On the waist belt of a wearable chair, one such strip runs along the upper edge of the pad and one along the lower. The pad is a foam core 86 mm high, faced outside with coated cloth 84 mm high and about 793 mm long, whose raw long edges need covering. A waist band, 50 mm wide and 1.5 mm thick, is tacked at the back and must slide freely along the sides, under seven upright loops of webbing, each 25 mm wide and 84 mm high, whose ends are sewn to the two strips. Four tabs that carry the legs are sewn through the lower strip and, above it, to the band at the back, with up to 80 N on each. The belt curls to the waist and meets sweat and disinfectant. Two per chair make 200 a year.

Besides binding the edge, this strip can be the spacer that makes room for the band. I take woven tape 1.5 mm thick, the same as the band, so the loops sewn on top of it bridge the band and do not press it onto the face.

It is 6 mm wide. Set flush with the core's edge, it covers the face's raw edge by 1 mm beyond and 5 mm within, and gives each loop end 5 mm to be tacked to. Between the two strips 74 mm stays free for the 50 mm band.

It stops about 2 mm short of the face at each end, which leaves it some 789 mm long on its sewn side. The tape is polyester, which stands sweat and disinfectant and melts under a hot knife. It comes at its finished width, so the only operation is hot-cutting to length, which also seals the ends against fraying. Sewn down flat, it curls with the pad.

CAD program (build123d, mm):

```python
"""Belt tape, curled as it sits on the belt. z = 0 is the middle of its own width, which lies 40 mm above or below the middle of the pad."""

import math
from build123d import *

CLOTH = 1
WEB_T = 1.5
BELT_T = 10
BELT_BACK = -145
BELT_R = 135
BELT_END = 382
BELT_HEM = 12
TAPE_W = 6


def sin(a):
    return math.sin(math.radians(a))


def cos(a):
    return math.cos(math.radians(a))


def tan(a):
    return math.tan(math.radians(a))


def bearing(a, b):
    return math.degrees(math.atan2(b[1] - a[1], b[0] - a[0]))


class Track:
    """The run of a strap or bent sheet: straights (a length) and bends (radius, degrees to the left), ahead of its start and behind it."""

    def __init__(self, ahead, start=(0, 0, 0), behind=()):
        self.start, self.ahead, self.behind = start, list(ahead), list(behind)
        self.knots = [0]
        for way, legs in ((1, self.ahead), (-1, self.behind)):
            s = 0
            for leg in legs:
                s += way * self.length(leg)
                self.knots.append(s)
        self.knots.sort()

    @staticmethod
    def length(leg):
        return leg[0] * math.radians(abs(leg[1])) if isinstance(leg, tuple) else leg

    @staticmethod
    def legs(corners):
        """Straights and bends through corners (x, y, radius)."""
        legs, taken = [], 0
        for a, b, c in zip(corners, corners[1:], corners[2:]):
            turn = (bearing(b, c) - bearing(a, b) + 180) % 360 - 180
            setback = b[2] * tan(abs(turn) / 2)
            legs += [math.dist(a[:2], b[:2]) - taken - setback, (b[2], turn)]
            taken = setback
        return legs + [math.dist(corners[-2][:2], corners[-1][:2]) - taken]

    @classmethod
    def through(cls, corners):
        return cls(cls.legs(corners), (*corners[0][:2], bearing(corners[0], corners[1])))

    def at(self, s, left=0):
        """x, y and heading at s, so far to the left of the run."""
        (x, y, heading), way, rest = self.start, math.copysign(1, s), abs(s)
        for leg in (self.ahead if s >= 0 else self.behind) + [math.inf]:
            run = min(rest, self.length(leg))
            turn = way * leg[1] * run / self.length(leg) if isinstance(leg, tuple) else 0
            chord = 2 * leg[0] * sin(abs(turn) / 2) if turn else run
            x, y = x + way * chord * cos(heading + turn / 2), y + way * chord * sin(heading + turn / 2)
            heading, rest = heading + turn, rest - run
        return x - left * sin(heading), y + left * cos(heading), heading

    def place(self, s, left=0):
        x, y, heading = self.at(s, left)
        return Location((x, y, 0), heading)

    def band(self, a, b, span=None):
        """The face between two distances to the left of the run."""
        first, last = span or (self.knots[0], self.knots[-1])
        stops = [first, *(s for s in self.knots if first + 1e-6 < s < last - 1e-6), last]
        edges = [Edge.make_line(self.at(s, a)[:2], self.at(s, b)[:2]) for s in (first, last)]
        for left in (a, b):
            for s0, s1 in zip(stops, stops[1:]):
                p, m, q = (self.at(s, left) for s in (s0, (s0 + s1) / 2, s1))
                edges.append(Edge.make_three_point_arc(p[:2], m[:2], q[:2]) if abs(p[2] - q[2]) > 1e-6 else Edge.make_line(p[:2], q[:2]))
        return Face(Wire(edges))


BELT_HALF = [30, (BELT_R, 90), 12, (BELT_R, 55)]
BELT = Track(BELT_HALF, (BELT_BACK, 0, -90), BELT_HALF)
BELT_FACE = BELT_T + CLOTH

with BuildPart() as tape:
    extrude(BELT.band(-BELT_FACE, -BELT_FACE - WEB_T, (BELT_HEM + 2 - BELT_END, BELT_END - BELT_HEM - 2)), TAPE_W / 2, both=True)

result = tape.part
```
